- Lid over the service opening of a robot's wrist, through which bevel gears are inspected; they are fitted from other sides.
- Datum: centre of the opening. The opening is 88 x 144 mm with 14 mm corner radii, in a flat machined pad of about 135 x 193 mm.
- Four M6 threads, 13 mm deep, lie at ±55 mm across and ±84 mm along.
- Behind it is fluid grease without pressure, which must not leak. The joint gets liquid sealant.
- The wrist swings about, so low weight is welcome. Goods may brush against the lid.
- Dusty hall, 5 to 45 °C.
- 800 a year.

With no pressure behind it, the lid needs only to stay flat between its screws. A plain aluminium plate 5 mm thick does that, cut to outline with its four holes and painted. Ribs or a raised rim would add work and nothing else.

At 132 x 190 mm with 9 mm corners it stays just inside the machined pad. That leaves a band at least 22 mm wide round the opening for the sealant.

The holes are 6.6 mm for M6 screws. Their centres are 11 mm from the lid's edges and 11 to 12 mm outside the opening, so they press in the middle of the band. An M6 x 16 has 11 mm in the thread. At about 0.3 kg the plate hardly loads the wrist.

The model, in build123d:

```python
"""Wrist lid."""

import math
from functools import cache
from typing import NamedTuple
from build123d import *

CUT = Mode.SUBTRACT
PITCH = {3: 0.5, 4: 0.7, 5: 0.8, 6: 1, 8: 1.25, 10: 1.5, 12: 1.75, 16: 2, 20: 2.5, 24: 3}  # ISO 261 coarse
CORE = {3: 2.5, 4: 3.3, 5: 4.2, 6: 5, 8: 6.8, 10: 8.5, 12: 10.2, 16: 14, 20: 17.5, 24: 21}  # tap drills
CLEAR = {3: 3.4, 4: 4.5, 5: 5.5, 6: 6.6, 8: 9, 10: 11, 12: 13.5, 16: 17.5, 20: 22}  # ISO 273 medium
SCREW_HEAD = {3: 5.5, 4: 7, 5: 8.5, 6: 10, 8: 13, 10: 16, 12: 18, 16: 24, 20: 30}  # ISO 4762
SINK = {3: 6.5, 4: 8, 5: 10, 6: 11, 8: 15, 10: 18, 12: 20, 16: 26, 20: 33}  # DIN 974 counterbores
SOCKET = {3: 2.5, 4: 3, 5: 4, 6: 5, 8: 6, 10: 8, 12: 10, 16: 14, 20: 17}
POINT = 140  # drill point
STOCK = 3  # machining stock on castings


def level(z=0, x=0, y=0, way=1):
    """A plane that faces up (way 1) or down."""
    return Plane((x, y, z), x_dir=(1, 0, 0), z_dir=(0, 0, way))


def polar(radius, angle):
    return radius * math.cos(math.radians(angle)), radius * math.sin(math.radians(angle))


def ring(radius, count, start=None):
    """Evenly spaced points, by default astride the x axis."""
    return tuple(polar(radius, (180 / count if start is None else start) + 360 * k / count) for k in range(count))


def grid(x, y):
    return (x, y), (-x, y), (-x, -y), (x, -y)


def outline(points):
    """A face through corners (x, y) or (x, y, radius)."""
    spots, ends, edges = [Vector(p[0], p[1]) for p in points], [], []
    for k, (p, here) in enumerate(zip(points, spots)):
        if len(p) < 3 or not p[2]:
            ends.append((here, None, here))
            continue
        back, on = (spots[k - 1] - here).normalized(), (spots[(k + 1) % len(spots)] - here).normalized()
        half = math.acos(back.dot(on)) / 2
        run = p[2] / math.tan(half)
        ends.append((here + back * run, here + (back + on).normalized() * (p[2] / math.sin(half) - p[2]), here + on * run))
    for (a, middle, b), (c, _, _) in zip(ends, ends[1:] + ends[:1]):
        edges += [Edge.make_three_point_arc(a, middle, b)] if middle is not None else []
        edges += [Edge.make_line(b, c)] if (c - b).length > 1e-6 else []
    face = Face(Wire(edges))
    return face if face.normal_at().Z > 0 else -face


def oblong(x0, x1, y0, y1, radius=0):
    return outline([(x0, y0, radius), (x1, y0, radius), (x1, y1, radius), (x0, y1, radius)])


def spun(profile, on=Plane.XY):
    """The solid that a profile of (radius, height) corners sweeps about the plane's normal."""
    return Solid.revolve(Plane.XZ * outline(profile), 360, Axis.Z).moved(on.location)


def turn(profile, on=Plane.XY, mode=Mode.ADD):
    """Revolves a profile of (radius, height) corners about the plane's normal."""
    revolve(on.location * (Plane.XZ * outline(profile)), Axis(on.origin, on.z_dir), mode=mode)


def pad(sketch, on, height, mode=Mode.ADD):
    """Extrudes one or several faces from a plane."""
    extrude([on.location * face for face in (sketch if isinstance(sketch, list) else [sketch])], height, dir=on.z_dir, mode=mode)


class Holes(NamedTuple):
    """Like holes that enter at a face. thread: tapped so deep; sink: a counterbore (d, height) that stands on the face; fine: the pitch of a fine thread."""

    face: Plane
    points: tuple
    d: float
    depth: float
    thread: float = 0
    sink: tuple = None
    ream: bool = False
    point: float = POINT
    fine: float = 0

    @property
    def core(self):
        return self.d - self.fine if self.fine else CORE[self.d]

    def profile(self):
        r = (self.core if self.thread else self.d) / 2
        mouth = [(0, self.sink[1]), (self.sink[0] / 2, self.sink[1]), (self.sink[0] / 2, 0), (self.d / 2, 0)] if self.sink else [(0, STOCK), (self.d / 2, STOCK)]
        tapped = [(self.d / 2, -self.thread), (r, -self.thread)] if self.thread else []
        return [*mouth, *tapped, (r, -self.depth), (0, -self.depth - r / math.tan(math.radians(self.point / 2)))]

    def places(self):
        return [self.face.location * Pos(*p) for p in self.points]


def tapped(face, points, size, thread):
    return Holes(face, points, size, thread + math.ceil(2.5 * PITCH[size]), thread)


def drill(*patterns):
    """Cuts patterns of holes out of the part that is being built."""
    add([bit.moved(place) for holes in patterns for bit in [spun(holes.profile())] for place in holes.places()], mode=CUT)


class Bolts(NamedTuple):
    """A screwed joint. Its methods take the joint's face, looking toward the heads; grip lies between that face and the heads."""

    points: tuple
    size: int
    grip: float
    length: int

    def clear(self, face, sunk=0, past=1):
        return Holes(face.offset(self.grip), self.points, CLEAR[self.size], self.grip + past, sink=(SINK[self.size], sunk) if sunk else None)

    def tapped(self, face):
        return tapped(face, self.points, self.size, math.ceil(self.length - self.grip + 1.5 * PITCH[self.size]))

    def screws(self, face, frame=Location()):
        return [frame * place * make_screw(self.size, self.length) for place in self.clear(face).places()]


@cache
def make_screw(size, length):
    """Socket cap screw, ISO 4762."""
    head, edge = SCREW_HEAD[size] / 2, size / 10
    with BuildPart() as screw:
        turn([(0, -length), (size / 2 - 0.6, -length), (size / 2, 0.6 - length), (size / 2, 0), (head, 0), (head, size - edge), (head - edge, size), (0, size)])
        pad(outline(ring(SOCKET[size] / math.sqrt(3), 6)), level(size), -0.55 * size, CUT)
    return screw.part


LID_BOLTS = Bolts(grid(55, 84), 6, 5, 16)
LID_HALF = (66, 95)


@cache
def make_wrist_lid():
    with BuildPart() as lid:
        pad(oblong(-LID_HALF[0], LID_HALF[0], -LID_HALF[1], LID_HALF[1], 9), level(), LID_BOLTS.grip)
        drill(LID_BOLTS.clear(level()))
    return lid.part


result = make_wrist_lid()
```
